Each end of a robot's welded aluminium battery bay needs a rim that the door seals against. The bay's end is 454 mm long and 242 mm high; take its lower front corner as the datum.

- A battery 330 mm wide and 207 mm high slides out through it. It is centred 229 mm along, with its underside 15 mm up.
- A strip of soft foam, 9 mm wide, is stuck round the opening.
- Four round bosses of 18 mm, welded in, take the door's hand screws: 35 and 423 mm along, 25 and 203 mm up. The door seats on them and squeezes the foam from 6 to 4 mm.
- The bay's floor and end walls are 4 mm thick, its roof 8 mm.
- Hose spray to IP66, gloved hands, knocks from a 35 kg battery.
- 80 are needed a year.

What matters is a flat face under the foam after welding. A ring cut from one piece of 8 mm 5052 plate has no joints under the seal and stays flatter than a thin sheet would. Folded flanges would put seams at the corners, just where the foam must bridge them.

The ring covers the bay's whole end, 454 × 242 mm. The opening is 342 × 215 mm: 6 mm free on each side of the battery, 5 mm below it and 3 mm above. Its corners are rounded to 6 mm. The lower bar is only 10 mm high, which just holds the 9 mm foam, but it is backed by the bay's floor, to which it is welded.

Four holes of 18.3 mm place the bosses with 0.15 mm all round. In 8 mm of plate that still lets them lean by 2°, so a jig must hold them square, and 4 mm proud of the face, for welding. Their edges stay almost 5 mm clear of the foam. The laser cuts everything in one go.

The model, in CadQuery:

```python
"""Door frame, in the robot's coordinates: x to its left, y to the rear, z up.

The brief's datum corner lies at y = 250, z = 360; x = 0 is the middle of the plate's thickness.
"""

import cadquery as cq


def grid(xs, ys):
    return [(x, y) for y in ys for x in xs]


TAIL_END = 704
TAIL_TOP = 335
TAIL_TOP_T = 5
BAY_FOOT = (30, 20)
BAY_Y = (250, TAIL_END)
BAY_Z = (TAIL_TOP + TAIL_TOP_T + BAY_FOOT[1], 602)
DOOR_FRAME_T = 8
DOOR_WAY = (308, 650, 370, 585)
DOOR_KNOBS = grid((285, 673), (385, 563))
KNOB_BOSS = (18, 24)
FLANK = "YZ"  # sketches in y and z, facing left


def panel(x0, x1, y0, y1, r):
    """A plate of the frame's thickness with its corners rounded."""
    return (
        cq.Workplane(FLANK)
        .center((x0 + x1) / 2, (y0 + y1) / 2)
        .rect(x1 - x0, y1 - y0)
        .extrude(DOOR_FRAME_T / 2, both=True)
        .edges("|X")
        .fillet(r)
    )


knob_holes = (
    cq.Workplane(FLANK)
    .pushPoints(DOOR_KNOBS)
    .circle((KNOB_BOSS[0] + 0.3) / 2)
    .extrude(DOOR_FRAME_T, both=True)
)

frame = panel(*BAY_Y, *BAY_Z, 6).cut(panel(*DOOR_WAY, 6)).cut(knob_holes)

result = frame
```
